A drone's tilting camera sits in a two-part pod; this is the half that faces forward. Datum: the middle of the tilt axis, camera level; x left, y aft, z up, in mm.

- Rear half: meets this one at y 0 in an octagon 17.6 wide and 18.4 high, flats 10.8 (top) and 11.8 (sides). A raised panel on top runs on across the seam, 9.2 wide at its foot and 8.6 at its top, which lies at z 10.2. Two 1.4 screws come through it at (5.8, 5.2) and (−5.8, −5.2) in x and z, as far as y −2.8.
- Its trunnions, 3 across, lie on the x axis and stand half into this part.
- Camera module: 4.4 deep, of which the rear 2.6 is 8 × 8 and the front 1.8 a round barrel 7 across, with a lens 5 across standing 0.9 proud; bonded in.
- Trim ring: 14 outside, 1.3 thick, with a moulding stub 0.8 across and up to 0.8 long on its back at x 6.5; bonded on.
- Window: 11.8 across, 1 thick, inside the ring; bonded.
- Load: a 20 N knock from the front.
- 200,000 a year.

Three things are bonded to this shell, so it is ABS, which takes glue well. It is injection moulded with 1.1 mm walls and drawn along the lens axis, so the mould needs no slide. Two places would be thicker if they were left solid, and would sink: the raised panel would make the top 2.1 mm thick, and filled corners would reach 2.7 mm beside the screws' holes. So the panel is cored from the seam, 6.4 mm wide, up to z 9.1 and as far as y −5.3, and each screw has a round boss 3.3 mm across, with its hole run on to y −7.5. The boss is solid with the wall wherever the gap between them would be under 0.6 mm: at the side it would be only 0.25 mm, too thin for the mould's steel. That leaves 2.45 mm between the hole and the outside of the side wall, which will still sink a little.

A round barrel carries a recess 14.2 mm across and 1.4 mm deep. Ring and window lie inside it, 0.1 mm or more below the rim, so a flat wall touches the barrel first. The ring's stub hangs free in a pocket 0.9 mm deep and cannot hold the ring off its seat. The floor steps in behind the pocket to keep its wall.

The lens has 0.1 mm a side in a 5.2 mm hole, which centres the module. Two ribs flank the module's square base with 0.12 to 0.15 mm a side and keep it from turning. Bosses in two opposite corners take the screws. Half-round notches clear the trunnions by 0.1 mm, so the knock passes through the octagon's rim: 20 N on some 60 mm², or 0.3 MPa.

The part in build123d (millimetres):

```python
"""Camera front."""

import functools
import math
from build123d import *

WALL = 1.1  # ABS mouldings
DRAFT = 1
PLAY = 0.1
PILOT = 1.1
BOSS = 3.3
BOSS_WEB = (0.5, 1.2)  # the web from a boss to the wall starts this far inward of the screw, in x and z, and fills the gaps under 0.6
POD_HALF, POD_FLAT = (8.8, 9.2), (5.4, 5.9)  # an octagon: half its width and height, half its top and half its side
POD_FRONT, POD_FACE, POD_LENS = -7.5, -8.8, -11.2
BARREL = 8.1
BEZEL = 7
LENS_FLOOR = -9.8
GATE_X = 6.5
GATE_POCKET = (1, 1.6, 0.9)  # it takes the stub on the ring's back: width, length and depth
PANEL = 4.4
PANEL_TOP = 10.2
PANEL_FRONT = -6.4
TRUNNION, TRUNNION_END = 3, 11.6
POD_SCREWS = [(5.8, 5.2), (-5.8, -5.2)]
MODULE_SIDE = 8
MODULE_LENS = 5


def across(y):
    """The upright plane at y; its normal points to the nose."""
    return Plane.XZ.offset(-y)


def both_sides(points):
    """An outline from its left half."""
    return [*points, *[(-x, y) for x, y in reversed(points)]]


def bore(d, mouth, end, lead=0.25, point=0):
    """A hole along z with a lead-in at its mouth. Its end may taper over the length point."""
    way = math.copysign(1, end - mouth)
    outline = [(0, mouth), (d / 2 + lead, mouth), (d / 2, mouth + way * lead), (d / 2, end - way * point), *[(d / 4, end)] * bool(point), (0, end)]
    return Solid.revolve(Face(Wire.make_polygon([(r, 0, z) for r, z in outline])), 360, Axis.Z)


def octagon(inset):
    (x, z), (top, side) = POD_HALF, POD_FLAT
    x, z, top, side = x - inset, z - inset, top - 0.42 * inset, side - 0.42 * inset
    return both_sides([(top, -z), (x, -side), (x, side), (top, z)])


def panel_body(end):
    """The raised panel on the pod, from the seam to one of its ends."""
    with BuildPart() as panel:
        with BuildSketch(across(0)):
            Polygon(both_sides([(PANEL + 0.4, POD_HALF[1] - 0.6), (PANEL - 0.1, PANEL_TOP)]), align=None)
        extrude(amount=abs(end), dir=(0, end, 0), taper=0.6)
    return panel.part


def corner_bosses(d, deep):
    """Round bosses for the pod's screws, from the seam, and the webs that join them to the wall."""
    with BuildPart() as bosses:
        with Locations([Plane((x, 0, z), z_dir=(0, deep, 0)) for x, z in POD_SCREWS]):
            Cone(d / 2, d / 2 + abs(deep) * math.tan(math.radians(0.5)), abs(deep), align=(Align.CENTER, Align.CENTER, Align.MIN))
        with BuildSketch(across(0)):
            for x, z in POD_SCREWS:
                with Locations((x + math.copysign(5 - BOSS_WEB[0], x), z + math.copysign(5 - BOSS_WEB[1], z))):
                    Rectangle(10, 10)
        extrude(amount=abs(deep), dir=(0, deep, 0), taper=-0.5)
    return bosses.part


@functools.cache
def make_camera_front():
    with BuildPart() as shell:
        with BuildSketch(across(0)):
            Polygon(octagon(0), align=None)
        with BuildSketch(across(POD_FRONT)):
            Polygon(octagon(0.1), align=None)
        with BuildSketch(across(POD_FACE)):
            Polygon(both_sides([(3.5, -8.35), (8.35, -3.5), (8.35, 3.5), (3.5, 8.35)]), align=None)
        loft(ruled=True)
        with BuildSketch():
            Polygon([(0, POD_LENS), (BARREL - 0.15, POD_LENS), (BARREL, POD_LENS + 0.3), (BARREL + 0.1, POD_FACE), (0, POD_FACE)], align=None)
        revolve(axis=Axis.Y)
        add(panel_body(PANEL_FRONT))
        with BuildPart(mode=Mode.SUBTRACT):
            with BuildSketch(across(0)):
                Polygon(octagon(WALL), align=None)
            with BuildSketch(across(POD_FRONT + 0.5)):
                Polygon(octagon(WALL + 0.1), align=None)
            with BuildSketch(across(LENS_FLOOR + WALL)):
                Polygon(both_sides([(2.9, -6.9), (6.9, -2.9), (6.9, 2.9), (2.9, 6.9)]), align=None)
            loft(ruled=True)
            with BuildSketch(across(0)):  # the panel's core
                with Locations((0, PANEL_TOP - WALL)):
                    Rectangle(2 * (PANEL - 0.1 - WALL), 2 * WALL, align=(Align.CENTER, Align.MAX))
            extrude(amount=-PANEL_FRONT - WALL, taper=0.6)
            add(corner_bosses(BOSS, POD_LENS), mode=Mode.SUBTRACT)
            with BuildSketch(across(-4)):  # ribs that flank the module
                with GridLocations(MODULE_SIDE + WALL + 3 * PLAY, 0, 2, 1):
                    Rectangle(WALL, 5)
            extrude(amount=6, taper=-0.5, mode=Mode.SUBTRACT)
            with BuildSketch(across(LENS_FLOOR + GATE_POCKET[2] + WALL)):  # the floor steps in behind the stub's pocket
                with Locations((GATE_X, 0)):
                    Rectangle(GATE_POCKET[0] + 2 * WALL, GATE_POCKET[1] + 2 * WALL)
            extrude(amount=WALL, taper=-DRAFT, mode=Mode.SUBTRACT)
        with BuildSketch(across(LENS_FLOOR)):
            with Locations((GATE_X, 0)):
                Rectangle(*GATE_POCKET[:2])
        extrude(amount=-GATE_POCKET[2], mode=Mode.SUBTRACT)
        with Locations(Plane.XZ):
            add([bore(2 * (BEZEL + PLAY), -POD_LENS, -LENS_FLOOR, 0.15), bore(MODULE_LENS + 2 * PLAY, -LENS_FLOOR - WALL, -LENS_FLOOR)], mode=Mode.SUBTRACT)
            with Locations(POD_SCREWS):
                add(bore(PILOT, 0, -POD_FRONT), mode=Mode.SUBTRACT)  # deeper than the screw, to core the boss
        Cylinder(TRUNNION / 2 + PLAY, 2 * TRUNNION_END, rotation=(0, 90, 0), mode=Mode.SUBTRACT)
    return shell.part


result = make_camera_front()
```
